Each side of a moving slide in an injection mould needs a guide that keeps the slide's foot down on its way. Across the mould, measured from the slide's centreline, the slide's flank lies at 94.9 mm and its foot reaches 100 mm, while the plate offers a seat from 100.5 to 115 mm, with two M6 threads at 107.5 mm, 22 mm apart, the first 9.5 mm from the plate's edge; the seat lies 15 mm below the parting face, the foot's top 0.03 mm lower still, and the other half of the mould closes 1 mm above that face. Along the travel the seat is straight for 41 mm from the plate's edge; the slide moves 5 mm each way per shot, greased, at 80 to 90 °C, and lifts only if 15 degree angle pins must drag it out, by 27% of their pull, and the guides must be replaceable after 40,000 shots, at 40 pieces a year.

What is asked for is a small, hard ledge that unscrews. A plain block of 40 x 20 x 15 mm does it. It fills the seat up to the parting face, rests on the plate over 13.9 mm of its width, inside the chamfer, and reaches 5 mm over the foot. Its inner face stands at 95 mm, 0.1 mm off the slide's flank, so it holds the slide down without steering it.

The 40 mm length ends before the seat's corner radius begins. The two M6 screws sit 2.5 mm outside the block's middle, over the seated part, with heads sunk 7 mm below the parting face. The hole pattern is symmetrical, so the same piece fits both sides.

O1 is milled, hardened to 56 HRC against wear, and ground on top, bottom and both long sides. Three grease grooves, 3 mm wide and 0.5 mm deep, run in from the inner edge over the foot. They and the holes are cut while the steel is soft. The lower edges have a 0.6 mm chamfer.

CAD program (OpenSCAD, mm):

```openscad
// Gib. The origin is the middle of its top face, level with the parting face and
// 105 mm from the slide's centreline, which lies toward -Y. X runs along the travel.

$fn = 96;

M6_CLEARANCE = 6.6;
M6_HEAD = 11;
M6_SINK = 7;  // counterbore depth
GROOVE_W = 3;  // for grease, in the flat running faces
GROOVE_DEPTH = 0.5;
SLIDE_T = 25;
FOOT_T = 10;
GIB_W = 20;
GIB_T = SLIDE_T - FOOT_T;
GIB_L = 40;
GIB_CHAMFER = 0.6;
GIB_SCREWS = [[-11, 2.5], [11, 2.5]];  // from the block's middle; +Y is away from the slide
GIB_GROOVES = [for (u = [-12, 0, 12]) [[u, -GIB_W / 2], [u, -6]]];
eps = 0.01;

// Block below z = 0, chamfered around its bottom face.
module body() {
    hull() {
        translate([-GIB_L / 2, -GIB_W / 2, -GIB_T + GIB_CHAMFER])
            cube([GIB_L, GIB_W, GIB_T - GIB_CHAMFER]);
        translate([-GIB_L / 2 + GIB_CHAMFER, -GIB_W / 2 + GIB_CHAMFER, -GIB_T])
            cube([GIB_L - 2 * GIB_CHAMFER, GIB_W - 2 * GIB_CHAMFER, GIB_T]);
    }
}

// Screw hole down from z = 0, with a seat for the head.
module counterbored(through) {
    translate([0, 0, -through - eps])
        cylinder(d = M6_CLEARANCE, h = through + 2 * eps);
    translate([0, 0, -M6_SINK])
        cylinder(d = M6_HEAD, h = M6_SINK + eps);
}

module grease_grooves(lines) {
    for (line = lines)
        linear_extrude(2 * GROOVE_DEPTH, center = true)
            hull()
                for (end = line)
                    translate(end) circle(d = GROOVE_W);
}

difference() {
    body();
    for (p = GIB_SCREWS)
        translate(p) counterbored(GIB_T);
    translate([0, 0, -GIB_T]) grease_grooves(GIB_GROOVES);
}
```
